Twelve of these hold each wooden magazine rack together, with no metal showing, so 3,600 are needed a year. Each goes in from the outside through 14 mm of end board, by an 8 mm bore, and on into an 8 mm bore, 36 mm deep with a 10 mm countersink, in the end grain of the board behind; at four of the twelve places the end board has a slot of 8.2 x 10.5 mm instead, where the peg must slide sideways with the board behind and still keep the end board from coming off. A straight lift puts up to 170 N across one peg, and a twisted one up to 880 N if nothing else shares it; the outer end stays in view at shin height.

A plain dowel would let the end board slip off at the slots, so each peg has a 13 mm head that covers the 10.5 mm slot and seats on the board. It is turned from beech rod, which is hard and close-grained.

The shank is 7.9 mm thick, which leaves 0.1 mm in the bore for glue. At 45 mm long it passes the 14 mm of end board and goes 31 mm into the board behind, nearly four diameters, with 5 mm left for spare glue. Two flutes, 2 mm wide and 1 mm deep, let air and glue out; without them the peg would act as a piston. They leave about 45 mm² of shank, so 170 N gives 3.8 MPa in shear; 880 N would give 20, to be tested. A 1 mm chamfer finds the countersink.

The head stands 10 mm proud. Three facets at 30° cut it to a blunt point.

The part in CadQuery (millimetres):

```python
"""Peg. The shoulder, at z = 0, seats on the end board."""

import cadquery as cq

FACET_ANGLE = 30  # slope of each facet from the flat of the tip
PEG_D = 13
PEG_PROUD = 10
PEG_FACETS = 3
PEG_TIP = 1  # from the axis to each facet
BORE_D = 8
GLUE_GAP = 0.1
SHANK_L = 45
SHANK_CHAMFER = 1
FLUTE_W = 2  # two flutes let air and glue out of the bore
FLUTE_DEPTH = 1
FLUTE_STOP = 0.5  # short of the shoulder
SHANK_D = BORE_D - GLUE_GAP

peg = (
    cq.Workplane("XY")
    .circle(PEG_D / 2)
    .extrude(PEG_PROUD)
    .faces("<Z")
    .workplane()
    .circle(SHANK_D / 2)
    .extrude(SHANK_L)
    .faces("<Z")
    .chamfer(SHANK_CHAMFER)
)

flute = (
    cq.Workplane("XZ")
    .workplane(offset=SHANK_D / 2 - FLUTE_DEPTH)
    .center(0, -SHANK_L - FLUTE_STOP)
    .slot2D(2 * SHANK_L, FLUTE_W, 90)
    .extrude(FLUTE_DEPTH)
)
for turn in (0, 180):
    peg = peg.cut(flute.rotate((0, 0, 0), (0, 0, 1), turn))

# The head is cut to a blunt point
waste = (
    cq.Workplane("XY", origin=(PEG_TIP, 0, PEG_PROUD))
    .transformed(rotate=(0, FACET_ANGLE, 0))
    .rect(2 * PEG_D, 2 * PEG_D)
    .extrude(PEG_D)
)
for turn in range(0, 360, 360 // PEG_FACETS):
    peg = peg.cut(waste.rotate((0, 0, 0), (0, 0, 1), turn))

result = peg
```
